A worm shaft pushes along its axis in both directions. One way a shoulder takes the push; the other way a snap ring does, and this collar must share its load. Measure from the bearing's face, away from the bearing.

- Shaft: 35.01 mm in diameter from 0 to 15 mm. It is hollow to 27 mm inside down to 5.2 mm, solid beyond.
- Snap ring against the bearing: 38.2 mm outside, 1.5 mm wide.
- Bearing inner ring 45.4 mm outside; the stationary outer ring begins at 45.8 mm and must not be touched.
- Housing room: 58 mm in diameter, 12 mm long.
- The collar goes on from the end away from the bearing.
- Thrust up to 4.3 kN, at 1,400 rpm in oil.
- 20,000 a year.

The collar grips by interference alone, so the shaft needs no second groove. It is turned from C45 tube in one chucking and its bore is ground, because the grip depends on a 0.05 mm interference.

With a 48 mm outside, that fit presses at about 70 MPa. Counting only the 5.8 mm over solid shaft, and 0.1 friction, it holds π x 35 x 5.8 x 70 x 0.1 = 4.5 kN. That exceeds the whole 4.3 kN, even without the snap ring.

A recess 39 mm across and 2 mm deep clears the snap ring. Outside it, a narrow face up to 45 mm across bears on the inner ring, and a taper behind that face keeps the collar off the outer ring. A small chamfer in the bore, at the end that goes on first, starts it on the shaft. The collar is 11 mm long.

The part in CadQuery (millimetres):

```python
"""Thrust collar. Pressed on the worm against the front bearing; its recess clears the retaining ring.

The bearing's face lies at z = 61, and the collar runs from it down to z = 50.
"""

import cadquery as cq

FRONT_BEARING = (35, 72, 27, 45.4)
FRONT_JOURNAL_R = FRONT_BEARING[0] / 2
BEARING_FIT = 0.005
COLLAR_FIT = 0.025
FRONT_FLOOR = 61
COLLAR_R, COLLAR_FACE_R, COLLAR_START, COLLAR_RECESS_R, COLLAR_RECESS = 24, 22.5, 50, 19.5, 2


bore, recess = FRONT_JOURNAL_R + BEARING_FIT - COLLAR_FIT, FRONT_FLOOR - COLLAR_RECESS
collar = (
    cq.Workplane("XZ")
    .polyline([(bore, COLLAR_START), (COLLAR_R, COLLAR_START), (COLLAR_R, recess), (COLLAR_FACE_R, FRONT_FLOOR),
               (COLLAR_RECESS_R, FRONT_FLOOR), (COLLAR_RECESS_R, recess), (bore + 0.5, recess), (bore, recess - 1)])
    .close()
    .revolve(360, (0, 0, 0), (0, 1, 0))
)

result = collar
```
